A zoom camera on a robot's pan-tilt head needs a weatherproof body, open at both ends for caps. Twenty are needed a year.

Datum: the body's long axis and its middle, forward positive.

- **Camera:** 54 wide, 58 high, from −35 to 82 mm, with a 1/4-inch thread underneath at 45 mm. Its foot stands 41 mm below the axis. Allow at least 50 mm behind it for plug and wires.
- **Caps:** each reaches 11 mm into an end and has an M3 thread on either side, 6 mm in from that end.
- **Cradle below:** M4 screws at −35 and 10 mm, ±15 mm across; the camera's screw passes through it.
- **Lamp unit on top:** two M4 screws at 81 mm, ±22.5 mm across.
- **Cable socket on top:** M12 × 1.5 at −52 mm, 15 mm to one side.
- Rain and knocks; keep it light for the tilt motor.

The section is the same from end to end, so I saw the case from extruded tube. There is no seam to seal, and only holes are left to make.

The tube is 6063-T6, 90 mm square with 4 mm walls and 18 mm outer corner radii. Stock square tube has nearly sharp corners, so this section needs a die of its own, though twenty cases take only about 4 m a year. Before ordering, the die and the mill's smallest run must be priced against stock tube, for which the caps would need square corners too. The case's inner floor lies 41 mm below the axis, exactly where the camera's foot stands, and the 82 mm inside leaves room round the camera.

A length of 190 mm puts the rear end at −95 mm, 60 mm behind the camera. The back cap takes 11 mm of that and leaves 49 mm, plus the hollow in the cap, for plug and wires.

Four millimetres of wall takes M4 threads for cradle and lamps, and the M12 socket. A plain 7 mm hole passes the camera's screw, so cradle, case and camera are clamped together. Plain 3.4 mm holes in the sides take the caps' screws. All these holes lead inside and would let rain in, so the screws go in with sealant on their threads and under their heads, the socket with sealant on its thread and under its flange, and a bead of it rings the 7 mm hole between cradle and case. Whatever is undone later needs fresh sealant. The case is painted.

The model, in CadQuery:

```python
"""Camera case."""

import cadquery as cq

CLEAR = {3: 3.4, 4: 4.5, 5: 5.5, 6: 6.6, 8: 9, 10: 11, 12: 13.5}
CAMERA = 90
CAMERA_WALL = 4
CAMERA_R = 18
CAMERA_HALF = 95
CRADLE_SCREWS, CASE_SCREW_X = [(-35, -15), (-35, 15), (10, -15), (10, 15)], 89
CAMERA_SOCKET = (-52, 15)
POD_PITCH = 45
POD_SCREWS = [(-14, -POD_PITCH / 2), (-14, POD_PITCH / 2)]
TRIPOD_X = 45


def camera_section(inset):
    side = CAMERA - 2 * inset
    return cq.Workplane("XY").box(2 * CAMERA_HALF, side, side).edges("|X").fillet(CAMERA_R - inset)


case = camera_section(0).cut(camera_section(CAMERA_WALL))

# All these holes lead inside: screws and socket go in with sealant, and a bead rings the 7 mm hole
case = (
    case.copyWorkplane(cq.Workplane("XY"))
    .pushPoints(CRADLE_SCREWS)
    .circle(4 / 2)
    .cutBlind(-CAMERA / 2)
    .copyWorkplane(cq.Workplane("XY"))
    .pushPoints([(TRIPOD_X, 0)])
    .circle(7 / 2)
    .cutBlind(-CAMERA / 2)
    .copyWorkplane(cq.Workplane("XY"))
    .pushPoints([(CAMERA_HALF + x, y) for x, y in POD_SCREWS])
    .circle(4 / 2)
    .cutBlind(CAMERA / 2)
    .copyWorkplane(cq.Workplane("XY"))
    .pushPoints([CAMERA_SOCKET])
    .circle(12 / 2)
    .cutBlind(CAMERA / 2)
)
case = case.cut(
    cq.Workplane("XZ")
    .pushPoints([(-CASE_SCREW_X, 0), (CASE_SCREW_X, 0)])
    .circle(CLEAR[3] / 2)
    .extrude(CAMERA / 2, both=True)
)

result = case
```
